Door for a small electrical cabinet in a dusty workshop, opened only for service and then held up by hand.

- Opening: 300 mm wide, from z 21 to z 219, in 1.2 mm sheet. The door lies flush in it. Take the sheet's outer face as y 0, y running inward.
- It hangs on two 4 mm pins, one at each side, at y 8, z 203.5. Each pin has a 0.8 mm washer between door and cabinet.
- It must swing up by at least 110 degrees without touching the opening's edge.
- Lock: barrel 19 mm in diameter with two flats 16 mm apart, in the middle at z 45. It must not turn in its hole.
- Shut, the door rests with its inner face against a stop 60 mm wide, below z 27.
- Earth: an M4 x 12 weld stud on the inner face, at z 150 and 115 mm right of the middle as seen from outside. A wire joins it to the cabinet's earth bar.
- One per machine, 120 a year.

A flat sheet would be limp and would have nowhere to put the hinge pins. Bending back both side edges by 15 mm solves both. The door is DC01, 1.2 mm thick, laser cut, bent twice and powder coated, 297 x 195 mm in all. The earth stud is a bought part and is not in the program. It is welded on before coating and masked, because a coated door on nylon washers has no sure contact with the cabinet.

The gap is 1.5 mm all round. At the sides it takes the 0.8 mm washers. At the top it gives room for the swing: the upper edge is 14 mm above the pins and 8 mm in front of them, so it rises as it turns inward. By the time it has passed the 1.2 mm sheet it has risen 0.6 mm.

The pin holes are 4.5 mm, laser cut in the flat blank so that they lie at the same height. Their edges stay 4.5 mm from the door's inner face, clear of the bends, and their 0.5 mm of play takes up small differences between the two bends. The lock's hole repeats the barrel's two flats with 0.5 mm of play, which stops it turning with the key. The lower edge has no flange, so the stop can meet the flat inner face.

The part in CadQuery (millimetres):

```python
"""Box door."""

import cadquery as cq

BOX_H = 240
SHEET = 1.2
SHEET_R = 1.2
WINDOW_W, WINDOW_H, DOOR_GAP, DOOR_FLANGE = 300, 198, 1.5, 15
DOOR_W, DOOR_H = WINDOW_W - 2 * DOOR_GAP, WINDOW_H - 2 * DOOR_GAP
PIVOT_D = 4
PIVOT_Y = 8
PIVOT_Z = (BOX_H + DOOR_H) / 2 - 14
LOCK_Z = 45
LOCK_D = 19
LOCK_FLATS = 16
LOCK_PLAY = 0.5
DOOR_EYE = PIVOT_D + 0.5


def channel(width, depth, height):
    """A sheet bent to a U: its web lies on y = 0, its legs run to +y."""
    inside = (
        cq.Workplane("XY", origin=(0, SHEET, 0))
        .box(width - 2 * SHEET, depth, height, centered=(True, False, False))
        .edges("|Z and <Y")
        .fillet(SHEET_R)
    )
    return (
        cq.Workplane("XY")
        .box(width, depth, height, centered=(True, False, False))
        .edges("|Z and <Y")
        .fillet(SHEET_R + SHEET)
        .cut(inside)
    )


def lock_cutout(play):
    flats = cq.Workplane("XZ").rect(LOCK_FLATS + play, 2 * LOCK_D).extrude(-SHEET)
    return cq.Workplane("XZ").circle((LOCK_D + play) / 2).extrude(-SHEET).intersect(flats)


pivot_holes = (
    cq.Workplane("YZ", origin=(0, PIVOT_Y, PIVOT_Z))
    .circle(DOOR_EYE / 2)
    .extrude(DOOR_W, both=True)
)

result = (
    channel(DOOR_W, DOOR_FLANGE, DOOR_H)
    .translate((0, 0, (BOX_H - DOOR_H) / 2))
    .cut(lock_cutout(LOCK_PLAY).translate((0, 0, LOCK_Z)))
    .cut(pivot_holes)
)
```
